Backbone of a hanging two-arm robot (IP54); 100 a year. Datum: centre of the mounting face, x across, y rearward, z up, mm.
- Frame: six M12 from above at x 0, ±125; y −140, 12.
- Two reducers from the front, axes x ±108, z −205, seat y −58: pilot 140, twelve M6 on 168; 800 N m each.
- Levelling pivots from the rear, x ±191, z −55, seat y −34: spigot 16, M10.
- Crash buffers, 12 kN each, centred on y 0: x ±130, z −121, facing outward 59.5° below level; x ±28, z −286, facing outward 20.5° below level.
- Cover 434 wide, z −38 to −302, sealed against y −55; M5 at x ±207, z −90, −145, −265; slide rods 13 at x ±172, z −50.
- Fan from the rear, x 0, z −108: bore 88, four M4 on an 82.5 square.
- Lead plate: four M4 at x ±38, y −182, −168.
- Lifting eyes from the sides: M10 at x ±139, y −116, z −25.
- Gauge pins that set the encoders' zero, from the rear: 8 at x ±203, z −205.
- Earth screw from the front: M5 at x −105, z −85.

Nearly everything bolts to either a level face or an upright one, so the base is a flange on a wall, cast in one. Grey iron in sand suits 100 a year: bosses, ribs and lugs come with the pattern, and a weldment would need the same milling.

The wall is 24 mm thick and parts at y −43, with 1° of draft each way. The reducer bosses stand 3 mm proud, so the wall round them stays as cast. The flange is at least 43 mm thick, since the M12 holes go 37 mm deep. Two ribs brace its front half against the wall.

The upper buffer lugs hang under the flange; the lower two buffers share one. There 12 kN × 31 mm = 372 N m bends a section about 31 by 57 mm aslant, to some 35 MPa at its corner, low for grey iron.

Seats for pivots, cover screws and fan are sunk into the cast rear face, so each bears flat.

The part in build123d (millimetres):

```python
"""Base."""

from math import acos, cos, radians, sin, tan
from build123d import *

SHOULDER_X, SHOULDER_Z = 108, -205  # from the middle of the mounting face
LEVEL_PIVOT = (83, 150)  # outward and up from shoulder and elbow
ARM_UP, ARM_DOWN, OVERRUN = -30, 95, 0.5  # software limits, and on to the buffers; a limb's links stay clear from -40 to 103
PITCH = {3: 0.5, 4: 0.7, 5: 0.8, 6: 1.0, 8: 1.25, 10: 1.5, 12: 1.75}
TAP_DRILL = {4: 3.3, 5: 4.2, 6: 5.0, 8: 6.8, 10: 8.5, 12: 10.2}
CLEARANCE = {3: 3.2, 4: 4.5, 5: 5.5, 6: 6.6, 8: 9.0, 10: 11.0, 12: 13.5}  # ISO 273
COUNTERBORE = {6: (11, 6.5), 8: (15, 8.5), 10: (18, 10.5)}  # for ISO 4762
LEAD = 0.5  # lead-in chamfer
BODY_HALF, BODY_TOP, BODY_BOTTOM, BODY_R = 217, -38, -302, 16
WALL_FRONT, WALL_REAR, WALL_SEAT, PARTING = -55, -31, -34, -43
DRAFT, CAST_R = 1, 2
FLANGE_HALF, FLANGE_FRONT, FLANGE_REAR, FLANGE_UNDER, FLANGE_FILLET = 143, -160, 30, -45, 8
CAST_BREAK = 1  # chamfer where a machined face meets the cast skin in reach of a hand; none under the lead plate's gasket
RIB_X, RIB_T, RIB_TOP, RIB_BOTTOM, RIB_FRONT = 62, 18, -41.5, -100, -135
NOSE_HALF, NOSE_FRONT, NOSE_UNDER = 50, -190, -32  # carries the lead plate
MOUNT_X, MOUNT_Y, MOUNT_THREAD = (-125, 0, 125), (-140, 12), (12, 33)  # the bolts come from above, through a frame plate of 12
EYE_X, EYE_Y, EYE_Z, EYE_FLAT, EYE_FLOOR, EYE_THREAD = 139, -116, -25, 24, -36.4, (10, 20)
RUN_OUT = 8  # where an end mill leaves a flat
REDUCER_FACE, REDUCER_BOSS = -58, 180
ANCHOR_AT = (SHOULDER_X + LEVEL_PIVOT[0], SHOULDER_Z + LEVEL_PIVOT[1])
ANCHOR_SPOT, ANCHOR_SCREW, ANCHOR_SCREW_SEAT, COVER_SPOT = 48, 10, -53, 11
ZERO_PIN, ZERO_PIN_AT, ZERO_PIN_DEPTH = 8, 95, 14
BUFFER_D = 28
BUFFER_H = 28
BUFFER_THREAD = (6, 12)
UPPER_BUFFER, LOWER_BUFFER, UPPER_STOP, LOWER_STOP = 61, 104, (42, 80), (84, 117)  # from the shoulder: buffers, and their lugs' ends
STOP_ROOT, STOP_REAR, STOP_FLOOR, STOP_STOCK, STOP_R = (90, 138, -40), 28, -27, 3, 5
FAN_PITCH = 82.5
FAN_BORE = 88
FAN_AT = (0, -108)
FAN_SEAT = (96, 1.5)
FAN_THREAD = (4, 14)
GUIDE_SPIGOT = 13
GUIDE_HOLE = 15.5
GUIDE_AT = (172, -50)
COVER_SCREWS = [(side * 207, z) for side in (1, -1) for z in (-90, -145, -265)]  # a key reaches all six past the level arms
GASKET_RIM = 2
NOSE_SCREWS = [(x, y) for x in (-38, 38) for y in (-182, -168)]
NOSE_THREAD = (4, 9)
BASE_EARTH = (-105, -85)
EARTH_SPOT = (36, 2)
EARTH_THREAD = (5, 11)
REDUCER_PILOT = 140
REDUCER_CIRCLE = 168
REDUCER_BOLTS = 12
REDUCER_THREAD = (6, 18)
HUB_FLAT = 33
PAD_ANGLE = 15
PAD_FACE = -19
ANCHOR_SPIGOT = 16
ANCHOR_SPIGOT_LENGTH = 10


def polar(radius, angle, about=(0, 0)):
    return (about[0] + radius * cos(radians(angle)), about[1] + radius * sin(radians(angle)))


def circle_of(diameter, count, start=0):
    return [polar(diameter / 2, start + k * 360 / count) for k in range(count)]


def outline(corners):
    """A face from corners (x, y) or (x, y, radius)."""
    runs = []
    for before, corner, after in zip(corners[-1:] + corners[:-1], corners, corners[1:] + corners[:1]):
        at = Vector(corner[:2])
        if len(corner) == 2:
            runs.append([at])
            continue
        a, b = (Vector(before[:2]) - at).normalized(), (Vector(after[:2]) - at).normalized()
        half = acos(a.dot(b)) / 2
        leg, sag = corner[2] / tan(half), corner[2] / sin(half) - corner[2]
        runs.append([at + a * leg, at + (a + b).normalized() * sag, at + b * leg])
    edges = [Edge.make_three_point_arc(*run) for run in runs if len(run) == 3]
    edges += [Edge.make_line(a[-1], b[0]) for a, b in zip(runs, runs[1:] + runs[:1]) if (a[-1] - b[0]).length > 1e-6]
    face = Face(Wire(edges))
    return face if face.normal_at().Z > 0 else -face


def turned(profile):
    """A solid of revolution about z from corners (radius, z)."""
    with BuildPart() as body:
        revolve(Plane.XZ * outline(profile), Axis.Z)
    return body.part


def drill_depth(size, depth):
    return depth + 2.5 * PITCH[size]


def tapped(size, depth):
    core, floor = TAP_DRILL[size] / 2, -drill_depth(size, depth)
    return turned([(0, 0), (size / 2, 0), (size / 2, -depth), (core, -depth), (core, floor), (0, floor)])


def bored(diameter, depth, lead=LEAD, far_lead=0):
    r = diameter / 2
    mouth = [(r + lead, 0), (r, -lead)] if lead else [(r, 0)]
    end = [(r, far_lead - depth), (r + far_lead, -depth)] if far_lead else [(r, -depth)]
    return turned([(0, 0), *mouth, *end, (0, -depth)])


def plain(diameter, depth):
    return bored(diameter, depth, 0)


def cut(hole, points, face=Plane.XY):
    """Sinks a hole into a face at each point."""
    add([Location(face) * Pos(*point) * hole for point in points], mode=Mode.SUBTRACT)


def beside_arm(angle, along, across):
    """A place beside the right arm when that stands at angle; across counts toward the levelling rod."""
    return polar(across, 90 - angle, polar(along, -angle, (SHOULDER_X, SHOULDER_Z)))


def both_sides(points):
    return [(side * x, z) for side in (1, -1) for x, z in points]


def flange_side(y):
    return FLANGE_HALF - abs(y - PARTING) * tan(radians(DRAFT))


def front_face(y):
    return Plane((0, y, 0), x_dir=(1, 0, 0), z_dir=(0, -1, 0))


def rear_face(y):
    return Plane((0, y, 0), x_dir=(-1, 0, 0), z_dir=(0, 1, 0))


SHOULDERS = both_sides([(SHOULDER_X, SHOULDER_Z)])
REDUCER_SCREWS = [(x + u, z + v) for x, z in SHOULDERS for u, v in circle_of(REDUCER_CIRCLE, REDUCER_BOLTS, 15)]
STOPS = [(ARM_UP - OVERRUN, UPPER_BUFFER, HUB_FLAT + BUFFER_H, UPPER_STOP), (ARM_DOWN + OVERRUN + PAD_ANGLE, LOWER_BUFFER, PAD_FACE - BUFFER_H, LOWER_STOP)]
ZERO_HOLES, GUIDES = both_sides([(SHOULDER_X + ZERO_PIN_AT, SHOULDER_Z)]), both_sides([GUIDE_AT])
FAN_SCREWS = [(i * FAN_PITCH / 2, k * FAN_PITCH / 2) for i in (-1, 1) for k in (-1, 1)]
ANCHORS = both_sides([ANCHOR_AT])
MOUNT_HOLES = [(x, y) for y in MOUNT_Y for x in MOUNT_X]


def wall_outline():
    half, low, high, r = BODY_HALF + GASKET_RIM, BODY_BOTTOM - GASKET_RIM, BODY_TOP + GASKET_RIM, BODY_R + GASKET_RIM
    return outline([(-half, low, r), (half, low, r), (half, high, r), (-half, high, r)])


def stop_line(stop, proud=0, beyond=0):
    """The ends of a right-hand buffer's seat, or of a line that stands proud of it."""
    angle, _, seat, (near, far) = stop
    return [beside_arm(angle, along, seat - proud * (1 if seat > 0 else -1)) for along in (near - beyond, far + beyond)]


def stop_lugs():
    """Two lugs under the flange, and one between the arms."""
    upper, lower = [[(*at, STOP_R) for at in stop_line(stop, STOP_STOCK)] for stop in STOPS]
    upper += [(STOP_ROOT[1], STOP_ROOT[2]), (STOP_ROOT[0], STOP_ROOT[2])]
    return [outline(upper), outline(mirrored(upper)), outline(lower + mirrored(lower))]


def buffer_seats():
    for angle, along, seat, _ in STOPS:
        (x, z), (u, w) = beside_arm(angle, along, seat), polar(-seat, 90 - angle)
        yield from [Plane((side * x, 0, z), z_dir=(side * u, 0, w)) for side in (1, -1)]


def fan_seat():
    with BuildSketch() as seat:
        with Locations(FAN_AT):
            RectangleRounded(FAN_SEAT[0], FAN_SEAT[0], RUN_OUT)
    return seat.face()


def cast_hole(diameter):
    """A hole through the wall, narrowest at the parting."""
    r, reach = diameter / 2, 20
    flare = r + reach * tan(radians(2 * DRAFT))
    return turned([(0, reach), (flare, reach), (r, 0), (flare, -reach), (0, -reach)])


def base_casting(stock=0):
    """Wall, mounting flange, nose, ribs, reducer bosses and buffer lugs, with stock on the faces that are machined."""
    slope = tan(radians(DRAFT))
    front, rear, nose = (PARTING - FLANGE_FRONT) * slope, (FLANGE_REAR - PARTING) * slope, (FLANGE_FRONT - NOSE_FRONT) * slope
    top = [(FLANGE_REAR, stock + front - rear), (PARTING, stock + front), (NOSE_FRONT, stock - nose)] if stock else [(FLANGE_REAR, 0), (NOSE_FRONT, 0)]
    root = FLANGE_UNDER - FLANGE_FILLET - 1
    section = [*top, (NOSE_FRONT, NOSE_UNDER + nose), (FLANGE_FRONT, NOSE_UNDER, CAST_R), (FLANGE_FRONT, FLANGE_UNDER + front)]
    section += [(WALL_FRONT, FLANGE_UNDER, FLANGE_FILLET), (WALL_FRONT, root), (WALL_REAR, root), (WALL_REAR, FLANGE_UNDER, FLANGE_FILLET), (FLANGE_REAR, FLANGE_UNDER + rear)]
    edge = [(NOSE_HALF - nose, NOSE_FRONT), (NOSE_HALF, FLANGE_FRONT, CAST_R), *[(flange_side(y), y) for y in (FLANGE_FRONT, PARTING, FLANGE_REAR)]]
    with BuildPart() as casting:
        extrude(Plane.YZ * outline(section), FLANGE_HALF + 1, both=True)
        extrude(outline(edge + mirrored(edge)), -BODY_BOTTOM, both=True, mode=Mode.INTERSECT)
        extrude(front_face(PARTING) * wall_outline(), PARTING - WALL_FRONT, taper=DRAFT)
        extrude(rear_face(PARTING) * wall_outline(), WALL_REAR - PARTING, taper=DRAFT)
        shoulders = casting.edges().filter_by_position(Axis.Z, BODY_TOP, BODY_TOP + GASKET_RIM).filter_by_position(Axis.Y, WALL_FRONT + 1, WALL_REAR - 1)
        fillet(shoulders.filter_by(lambda edge: abs(abs(edge.center().X) - FLANGE_HALF) < 1), CAST_R)
        for x in (-RIB_X, RIB_X):
            ends = ((WALL_FRONT + 1, RIB_T / 2, RIB_BOTTOM), (RIB_FRONT, RIB_T / 2 - 2, FLANGE_UNDER - 2))
            loft([front_face(y) * outline([(x - half, RIB_TOP), (x - half, low, 4), (x + half, low, 4), (x + half, RIB_TOP)]) for y, half, low in ends], ruled=True)
            fillet(casting.edges(Select.NEW), CAST_R)
        rise = WALL_FRONT - REDUCER_FACE + stock
        rim = REDUCER_BOSS / 2
        boss = turned([(0, -1), (rim + CAST_R, -1), (rim + CAST_R, 0), (rim, 0, CAST_R), (rim - rise * 0.1, rise), (0, rise)])
        add([Location(front_face(WALL_FRONT)) * Pos(*at) * boss for at in SHOULDERS])
        for lug in stop_lugs():
            extrude(rear_face(WALL_REAR - 1) * lug, STOP_REAR - WALL_REAR + 1, taper=DRAFT)
            fillet(casting.edges(Select.NEW), CAST_R)
        cut(cast_hole(FAN_BORE), [FAN_AT], front_face(PARTING))
    return casting.part


def mirrored(corners):
    return [(-corner[0], *corner[1:]) for corner in corners[::-1]]


through = WALL_REAR - REDUCER_FACE
spot = WALL_REAR - WALL_SEAT
with BuildPart() as base:
    add(base_casting())
    # reducer seats, 140 H7
    cut(bored(REDUCER_PILOT, through), SHOULDERS, front_face(REDUCER_FACE))
    cut(tapped(*REDUCER_THREAD), REDUCER_SCREWS, front_face(REDUCER_FACE))
    # seats of the anchors and cover screws
    for diameter, points in ((ANCHOR_SPOT, ANCHORS), (COVER_SPOT, COVER_SCREWS)):
        cut(bored(diameter, spot, CAST_BREAK), points, rear_face(WALL_REAR))
    cut(bored(ANCHOR_SPIGOT, ANCHOR_SPIGOT_LENGTH + 1), ANCHORS, rear_face(WALL_SEAT))
    for diameter, points in ((CLEARANCE[ANCHOR_SCREW], ANCHORS), (CLEARANCE[5], COVER_SCREWS)):
        cut(plain(diameter, through), points, rear_face(WALL_SEAT))
    cut(plain(COUNTERBORE[ANCHOR_SCREW][0], ANCHOR_SCREW_SEAT - WALL_FRONT), ANCHORS, front_face(WALL_FRONT))
    # seats of the buffers
    for stop in STOPS:
        stock = stop_line(stop, 0, STOP_STOCK) + stop_line(stop, 2 * STOP_STOCK, STOP_STOCK)[::-1]
        extrude([rear_face(STOP_FLOOR) * outline(corners) for corners in (stock, mirrored(stock))], STOP_REAR - STOP_FLOOR, mode=Mode.SUBTRACT)
    for seat in buffer_seats():
        arris = [(STOP_REAR - 2 * CAST_BREAK, CAST_BREAK), (STOP_REAR + CAST_BREAK, CAST_BREAK), (STOP_REAR + CAST_BREAK, -2 * CAST_BREAK)]
        across = Plane(seat.origin, x_dir=(0, 1, 0), z_dir=Vector(0, 1, 0).cross(seat.z_dir))
        extrude(across * outline(arris), BUFFER_D, both=True, mode=Mode.SUBTRACT)
        cut(tapped(*BUFFER_THREAD), [(0, 0)], seat)
    # fan seat, and holes for the zero pin and the guide rods
    extrude(rear_face(WALL_REAR) * fan_seat(), -FAN_SEAT[1], mode=Mode.SUBTRACT)
    cut(tapped(*FAN_THREAD), [(FAN_AT[0] + x, FAN_AT[1] + z) for x, z in FAN_SCREWS], rear_face(WALL_REAR - FAN_SEAT[1]))
    cut(bored(ZERO_PIN, ZERO_PIN_DEPTH), ZERO_HOLES, rear_face(WALL_REAR))
    cut(bored(GUIDE_SPIGOT, GUIDE_HOLE), GUIDES, front_face(WALL_FRONT))
    # earth screw, on a bare seat
    cut(plain(*EARTH_SPOT), [BASE_EARTH], front_face(WALL_FRONT))
    cut(tapped(*EARTH_THREAD), [BASE_EARTH], front_face(WALL_FRONT + EARTH_SPOT[1]))
    # mounting face
    chamfer(base.faces().sort_by(Axis.Z)[-1].edges().filter_by(lambda edge: edge.center().Y > FLANGE_FRONT + 1), CAST_BREAK)
    cut(tapped(*MOUNT_THREAD), MOUNT_HOLES)
    cut(tapped(*NOSE_THREAD), NOSE_SCREWS)
    # lifting eyes
    with BuildSketch():
        with Locations(both_sides([(EYE_X + RUN_OUT, EYE_Y)])):
            SlotCenterToCenter(EYE_FLAT, 2 * RUN_OUT, rotation=90)
    extrude(amount=EYE_FLOOR, mode=Mode.SUBTRACT)
    for side in (1, -1):
        cut(tapped(*EYE_THREAD), [(0, 0)], Plane((side * EYE_X, EYE_Y, EYE_Z), z_dir=(side, 0, 0)))

result = base.part
```
